On the side of a welding robot's turret, a cast duct ends in an open mouth. The arm's harness leaves there and swings with the shoulder.
- Datum: centre of the mouth, on its milled face.
- Mouth: 80 wide, 66 high, with 22 mm corner radii. The milled face round it is 105 wide and reaches 45.5 above and 51.5 below the centre.
- Threads in the duct: four M5 on 84 × 70.
- Harness outlet: one M32 × 1.5 elbow gland at the centre, with a lock nut 41 across flats inside. The swinging conduit tugs at it on every shoulder move.
- The joint is bedded in liquid sealant against splashes.
- Yearly need: 400.

This is a flat closure with one outlet, so a laser-cut plate of S235 does it without tooling.

It measures 104 × 90, which keeps it on the milled face and leaves a 12 mm band round the mouth for the sealant. The mouth's large corner radii leave metal for the four screws, whose 5.5 holes sit 10 in from each edge.

The conduit's tug would flex a thin sheet and work the sealant loose, so I take 4 mm. The gland passes a plain 32.5 hole and is clamped by its nut: 4 mm would hold fewer than three turns of its thread. Corners are rounded to 5.

The part in build123d (millimetres):

```python
"""Duct cover, drawn where it sits on the robot: the centre of the mouth is at (-192, -66, 249), z is up and the outer side looks to -x."""

import math
from collections import namedtuple
from build123d import *

GROUND = Location()
PITCH = {3: 0.5, 4: 0.7, 5: 0.8, 6: 1, 8: 1.25, 10: 1.5, 12: 1.75, 16: 2}
CLEAR = {3: 3.4, 4: 4.5, 5: 5.5, 6: 6.6, 8: 9, 10: 11, 12: 13.5, 16: 18}
TAP_DRILL = {3: 2.5, 4: 3.3, 5: 4.2, 6: 5, 8: 6.8, 10: 8.5, 12: 10.2, 16: 14}
DRILL_POINT = 0.182  # of the diameter, 140 degrees
ADD = Mode.ADD
CUT = Mode.SUBTRACT
Holes = namedtuple("Holes", "axis way face points kind d depth through sink", defaults=(False, None))
Via = namedtuple("Via", "u v")  # a point that an arc passes through


def grid(us, vs):
    return [(u, v) for u in us for v in vs]


def box(u0, u1, v0, v1, r=0):
    return [(u0, v0, r), (u1, v0, r), (u1, v1, r), (u0, v1, r)]


def xyz(axis, u, v, w):
    return Vector({"X": (w, u, v), "Y": (u, w, v), "Z": (u, v, w)}[axis])


def along(axis, way, u, v, w):
    """A place whose z points along an axis, one way or the other."""
    return Plane(xyz(axis, u, v, w), x_dir=xyz(axis, 1, 0, 0), z_dir=xyz(axis, 0, 0, way)).location


PANEL_T = 4
DUCT = (-118, -14, 204, 294)
DUCT_X = -192
DUCT_HOLES = Holes("X", -1, DUCT_X, grid((DUCT[0] + 10, DUCT[1] - 10), (DUCT[2] + 10, DUCT[3] - 10)), "tap", 5, 10)
DUCT_MID = ((DUCT[0] + DUCT[1]) / 2, (DUCT[2] + DUCT[3]) / 2)
HARNESS_THREAD = 32


def segments(points):
    """The lines and arcs of a closed outline of corners (u, v), rounded corners (u, v, radius) and Via points."""
    run = []
    for before, here, after in zip(points[-1:] + points[:-1], points, points[1:] + points[:1]):
        p = Vector(*here[:2])
        if isinstance(here, Via):
            run.append((Vector(*before[:2]), p, Vector(*after[:2])))
        elif len(here) == 3 and here[2]:
            a, b = (Vector(*before[:2]) - p).normalized(), (Vector(*after[:2]) - p).normalized()
            half = math.acos(a.dot(b)) / 2
            reach = here[2] / math.tan(half)
            run.append((p + a * reach, p + (a + b).normalized() * (here[2] / math.sin(half) - here[2]), p + b * reach))
        else:
            run.append((p,))
    out = []
    for this, following in zip(run, run[1:] + run[:1]):
        if len(this) == 3:
            out.append(this)
        if (this[-1] - following[0]).length > 1e-6:
            out.append((this[-1], following[0]))
    return out


def face_of(points, place):
    edges = [[place(p.X, p.Y) for p in s] for s in segments(list(points))]
    return Face(Wire([Edge.make_line(*e) if len(e) == 2 else Edge.make_three_point_arc(*e) for e in edges]))


def sketch(axis, w, points):
    return face_of(points, lambda u, v: xyz(axis, u, v, w))


def prism(axis, a, b, points, mode=ADD, draft=0.0):
    """An outline extruded from a to b along an axis; with draft it narrows toward b."""
    face, way = sketch(axis, a, points), xyz(axis, 0, 0, b - a).normalized()
    return extrude(face if face.normal_at().dot(way) > 0 else sketch(axis, a, points[::-1]), abs(b - a), dir=way, taper=draft, mode=mode)


def drilled_depth(holes):
    """How deep the drill's full diameter goes."""
    return holes.depth + (0 if holes.through else {"tap": 2.5 * PITCH.get(holes.d, 0), "ream": 2, "drill": 0}[holes.kind])


def drill_d(holes):
    return {"tap": TAP_DRILL.get(holes.d), "ream": round(holes.d - 0.2, 1), "drill": holes.d}[holes.kind]


def drill(*patterns, frame=GROUND):
    """Patterns of drilled, tapped and reamed holes, with their counterbores."""
    tools = []
    for h in patterns:
        top, core, deep = (3 if h.sink else 0), drill_d(h) / 2, drilled_depth(h)
        section = [(0, top)] + ([(h.sink[0] / 2, top), (h.sink[0] / 2, -h.sink[1]), (h.d / 2, -h.sink[1])] if h.sink else [(h.d / 2, 0)]) + [(h.d / 2, -h.depth)]
        if h.through:
            section += [(0, -h.depth)]
        else:
            section += ([(core, -h.depth), (core, -deep)] if deep > h.depth else []) + [(0, -deep - 2 * core * DRILL_POINT)]
        tool = Solid.revolve(face_of(section, lambda r, w: Vector(r, 0, w)), 360, Axis.Z)
        tools += [tool.moved(frame * along(h.axis, h.way, *p, h.face)) for p in h.points]
    add(tools, mode=CUT)


def cleared(holes, face, thick):
    """The clearance holes in a plate that screws into these tapped holes pass."""
    return Holes(holes.axis, holes.way, face, holes.points, "drill", CLEAR[holes.d], thick, True)


with BuildPart() as cover:
    prism("X", DUCT_X, DUCT_X - PANEL_T, box(*DUCT, 5))
    drill(cleared(DUCT_HOLES, DUCT_X - PANEL_T, PANEL_T), Holes("X", -1, DUCT_X - PANEL_T, [DUCT_MID], "drill", HARNESS_THREAD + 0.5, PANEL_T, True))

result = cover.part
```
